Please design the side wall of a car's console safe. Left and right are to share one blank, so we need 6,000 a year.

Datum: a point on the top edge, x rearward, depths measured down the wall. A level top plate rests on this edge. End walls of 2.5 mm steel butt against the inner face, with their outer faces at x = -102 and 118. Three cross pieces of 2.5 mm steel enter the wall with tongues 12 mm long that reach 2 mm in:
- floor: x = 8, lying level, underside 205.5 mm down
- strike: x = -65.25, upright, centred 13.1 mm down
- hinge rail: x = 61.9, upright, centred 40.7 mm down

The car's well curves from floor to ends at 40 mm radius, 2 mm beyond the end walls. A pull on the locked lid puts about 250 N into each wall at the strike. Expect spilt drinks.

The neighbours fix the outline: 220 mm long and 205.5 mm high. The two lower corners take the well's own 40 mm radius, so the wall reaches the floor without fouling the curve, and they serve as feet.

I use 2.5 mm DC01, laser cut, tumbled, welded and then powder coated. It matches the pieces welded to it, and a 2 mm tongue stops 0.5 mm below the outer face, which leaves a pocket for a plug weld.

The slots are 12.3 x 2.8 mm, 0.15 mm clear on each side of a tongue. The floor lies level with the wall's lower edge, so its slot breaks through and becomes an open notch. At the strike, 250 N on the tongue's 2.5 x 2 mm end is 50 MPa before the weld helps.

The blank is flat and has no handed features, so it serves either side.

The part in FreeCAD (millimetres):

```python
"""Side wall. The same blank left and right; its rounded corners are the feet."""

from math import atan2, cos, degrees, radians
import FreeCAD as App
import Part
from FreeCAD import Vector

SHEET = 2.5
BOLT, BOLT_WASHER = (6, 16, 10, 4), (6.4, 18, 1.6)
FLOOR = BOLT[1] - BOLT_WASHER[2] - SHEET  # the console's floor; the bolts reach this far into it
HEIGHT = 208
TOP = FLOOR + HEIGHT
WALL_TOP = TOP - SHEET
FOOT_R = 40
BOX_L, BOX_Y = 220, 8
TONGUE = 12
TONGUE_PLAY = 0.3
PAN_RISE = 42
LID = 150
LID_PROUD = 0.8
LID_TOP = TOP + LID_PROUD
LID_UNDER = LID_TOP - SHEET
BUMPER = (10, 6, 4)
BUMPER_SQUEEZE = 1.1
STRIKE_Y, STRIKE_H, STRIKE_TOP, STRIKE_LEDGE = -64, 22, 22, 14
STRIKE_Z = LID_UNDER - BUMPER[2] + BUMPER_SQUEEZE
LEAF_T = 2.5
SWAGE = 0.5
PIN_D = 5
PIN_PLAY = 0.3
EYE_R = (PIN_D + PIN_PLAY) / 2
LEAF_BACK = EYE_R + LEAF_T + SWAGE
LID_TAIL = 20
TAIL_GAP = 2.5
HINGE_Y, HINGE_Z = LID / 2 - LID_TAIL, LID_UNDER - LEAF_BACK
RAIL_Y, RAIL_TOP, RAIL_H, RAIL_W = HINGE_Y + LEAF_BACK, HINGE_Z - LID_TAIL - TAIL_GAP, 28, 22
MID = SHEET / 2
PAN_TIP = BOX_L / 2 - SHEET - MID * cos(radians(45))  # the ramps meet the end walls
PAN_LINE = [(BOX_Y + y, FLOOR + MID + z) for y, z in ((-PAN_TIP, PAN_RISE), (PAN_RISE - PAN_TIP, 0), (PAN_TIP - PAN_RISE, 0), (PAN_TIP, PAN_RISE))]
STRIKE_LINE = [(STRIKE_Y - y, STRIKE_Z - z) for y, z in ((STRIKE_TOP, MID), (MID, MID), (MID, STRIKE_H - MID), (STRIKE_LEDGE, STRIKE_H - MID))]
RAIL_LINE = [(RAIL_Y + y, RAIL_TOP - z) for y, z in ((MID, 0), (MID, RAIL_H - MID), (RAIL_W, RAIL_H - MID))]
PAN_LEG, STRIKE_LEG, RAIL_LEG = 1, 1, 0  # the legs that carry the tongues


def tongue(line, leg):
    """Its place in the middle of a leg of a folded section."""
    (y0, z0), (y1, z1) = line[leg], line[leg + 1]
    angle = degrees(atan2(z1 - z0, y1 - y0))
    return App.Placement(Vector((y0 + y1) / 2, (z0 + z1) / 2, 0), App.Rotation(Vector(0, 0, 1), angle))


slots = []
for place in (tongue(PAN_LINE, PAN_LEG), tongue(STRIKE_LINE, STRIKE_LEG), tongue(RAIL_LINE, RAIL_LEG)):
    length, width = TONGUE + TONGUE_PLAY, SHEET + TONGUE_PLAY
    slot = Part.makeBox(length, width, SHEET, Vector(-length / 2, -width / 2, 0))
    slot.Placement = place
    slots.append(slot.translated(Vector(0, -WALL_TOP, 0)))

wall = Part.makeBox(BOX_L, WALL_TOP - FLOOR, SHEET, Vector(BOX_Y - BOX_L / 2, FLOOR - WALL_TOP, 0))
corners = [
    e for e in wall.Edges
    if abs(e.Vertexes[0].Z - e.Vertexes[-1].Z) > SHEET / 2 and e.CenterOfMass.y < -HEIGHT / 2
]
wall = wall.makeFillet(FOOT_R, corners)
wall = wall.cut(slots)

result = wall
Part.show(result)
```
